A micrometer head needs a fixed scale that its thimble uncovers. Measure from the rear face of the lug that carries the head.
- Seat: Ø8.97, from 0 to 12 mm, on which the piece must stay fixed.
- Thimble: Ø10.7 bore. Its front edge is at 2.2 mm at zero and moves back 13 mm, 0.5 mm per turn. It must not rub.
- Show whole and half millimetres so that they can't be confused, and give the thimble's 50 divisions a line to read against.
- An adjusting ring behind comes as near as 16.9 mm.
- The scale is handled and wiped with alcohol, so it must not wear off.
- 500 a year are needed.

The space between seat and thimble is narrow, so the sleeve is a thin tube: 9 mm bore, 10.5 mm outside, 0.75 mm wall. That leaves 0.1 mm all round under the thimble. The sleeve is bonded to the seat. At 16.5 mm long it carries the last line, at 15.2 mm, and stays clear of the adjusting ring.

It is turned and reamed from free-cutting steel bar and then engraved. The marks are V grooves 0.1 mm deep, so wiping can't remove them, and satin chrome protects the surface.

An index line runs along the scale. Whole millimetres branch off it to one side and halves to the other, 27 lines in all. Every fifth millimetre is longer, 22 degrees of arc against 15, so the eye finds 5 and 10 without counting.

The index line is on the +Z side, where the whole and half millimetre lines meet. On the +Y side, 90 degrees round the sleeve, it would miss the nearest of them by 68 degrees, or 6.2 mm, and nothing would part the wholes from the halves.

The model, in CadQuery:

```python
"""Scale sleeve."""

import cadquery as cq

pitch = 0.5
edge = 0.2  # broken edges
travel = 13
sleeve_d, sleeve_zero = 10.5, 2.2
sleeve_bore = 9
sleeve_len = 16.5
tick_w = 0.2
tick_depth = 0.1
sleeve_ticks = (15, 22)


def sleeve_marks():
    """Place and arc of each tick: millimetres on one side of the index line, halves on the other."""
    return [(sleeve_zero + i * pitch, sleeve_ticks[i % 10 == 0] * (1 if i % 2 else -1)) for i in range(round(travel / pitch) + 1)]


r = sleeve_d / 2
vee = [(0, r - tick_depth), (tick_w, r + tick_depth), (-tick_w, r + tick_depth)]

sleeve = (
    cq.Workplane("YZ")
    .circle(r)
    .extrude(sleeve_len)
    .edges("%CIRCLE")
    .chamfer(edge)
    .faces(">X")
    .workplane()
    .hole(sleeve_bore)
)

# index line, on the +Z side, where the ticks meet
sleeve = sleeve.cut(
    cq.Workplane("YZ", origin=(sleeve_zero - pitch, 0, 0))
    .polyline(vee)
    .close()
    .extrude(travel + 2 * pitch)
)

for x, arc in sleeve_marks():
    tick = (
        cq.Workplane("XZ", origin=(x, 0, 0))
        .polyline(vee)
        .close()
        .revolve(abs(arc), (0, 0, 0), (1, 0, 0))
        .rotate((0, 0, 0), (1, 0, 0), min(arc, 0))
    )
    sleeve = sleeve.cut(tick)

result = sleeve
```
